A server's power board is fed through two bolted leads, and this part ends the positive one. 50,000 are needed a year.
- It carries 100 A from two 7 mm cables lying side by side. Their stripped strands form a flat 11.5 wide, 2.4 thick and 10 long, which joins one face of the part at its cable end.
- Insulation will cover the joint up to 17.5 mm from that end. On the strands' side, it stands 4.8 mm above the face they join.
- The board is flat, and the insulated cables should lie on it without lifting the bolted end.
- On the board are an M4 bolt and a 2 mm peg, 10.5 further from the cables than the bolt and 5.5 to the left, seen from above with the cables towards you. The return lead's peg is at 9 and 5.5 to the other side; this part must not fit there, even turned over.
- Room on the board: 60 long, 25 wide.

For the cables to lie on the board, the bolting face must be level with the outside of the insulation. So the lug is cranked by 4.8 mm, with two 45° bends and about 3 mm of flat between them.

It is copper, 50 x 20 x 3. Across the bolt hole 47 mm² is left, or 2.1 A/mm². A progressive die makes it; after tumbling it is tinned, except where the strands are welded.

The 4.3 mm bolt hole is 35 from the cable end, well clear of the insulation. The peg's hole is 2.4, the smallest I want to punch in 3 mm copper (0.8 of the thickness), and keeps 3.3 mm of metal to the edges.

From bolt to peg is 11.9 mm here and 10.5 at the return pole. The holes' play is only 0.35, so the lug can't go on there whichever face is up.

The part in OpenSCAD (millimetres):

```openscad
/*
Positive lug, drawn upside down: +z points to the board.

The origin is the middle of the cable end, on the face that the strands join; the cables leave along +x.
*/

$fn = 96;
EPS = 0.01;

LUG_L = 50;
LUG_W = 20;
LUG_T = 3;
LUG_R = 3;
LUG_CORNER = 3;
CRANK = 4.8;
CRANK_X = -15;
CRANK_ANGLE = 45;
LUG_LINE = [
    [-LUG_L, CRANK - LUG_T / 2],
    [CRANK_X - CRANK / tan(CRANK_ANGLE), CRANK - LUG_T / 2],
    [CRANK_X, -LUG_T / 2],
    [0, -LUG_T / 2]
];
BOLT_HOLE = 4.3;  // M4 clearance, ISO 273 fine
BOLT_X = -35;
PEG_HOLE = 2.4;
PEG_Y = 5.5;
PEG_X = [-45.5, -44];  // positive, return: neither lug fits the other pole's peg, whichever face is up

side = 1;  // 1: positive, -1: return

// Bends: inside radius LUG_R, outside radius LUG_R + LUG_T
bend_r = LUG_R + LUG_T / 2;
bend_shift = bend_r * tan(CRANK_ANGLE / 2);
upper_bend = LUG_LINE[1] + [-bend_shift, -bend_r];
lower_bend = LUG_LINE[2] + [bend_shift, bend_r];

function arc(centre, r, from, to, steps = ceil($fn * CRANK_ANGLE / 360)) = [
    for (i = [0:steps])
        let (a = from + (to - from) * i / steps)
            centre + r * [cos(a), sin(a)]
];

// One face of the strip, at a height above its middle line
function face_line(h) = concat(
    [LUG_LINE[0] + [-EPS, h]],
    arc(upper_bend, bend_r + h, 90, 90 - CRANK_ANGLE),
    arc(lower_bend, bend_r - h, 270 - CRANK_ANGLE, 270),
    [LUG_LINE[3] + [EPS, h]]
);

module strip() {
    top = face_line(LUG_T / 2);
    bottom = face_line(-LUG_T / 2);

    rotate([90, 0, 0])
        linear_extrude(LUG_W + 2 * EPS, center = true)
            polygon(concat(top, [for (i = [len(bottom) - 1:-1:0]) bottom[i]]));
}

module outline() {
    translate([-LUG_L / 2, 0])
        offset(r = LUG_CORNER)
            square([LUG_L - 2 * LUG_CORNER, LUG_W - 2 * LUG_CORNER], center = true);
}

module hole(d) {
    translate([0, 0, CRANK - LUG_T - EPS])
        cylinder(d = d, h = LUG_T + 2 * EPS);
}

module lug() {
    difference() {
        intersection() {
            strip();
            translate([0, 0, -LUG_T - EPS])
                linear_extrude(CRANK + LUG_T + 2 * EPS)
                    outline();
        }

        translate([BOLT_X, 0, 0])
            hole(BOLT_HOLE);

        translate([side == 1 ? PEG_X[0] : PEG_X[1], side * PEG_Y, 0])
            hole(PEG_HOLE);
    }
}

lug();
```
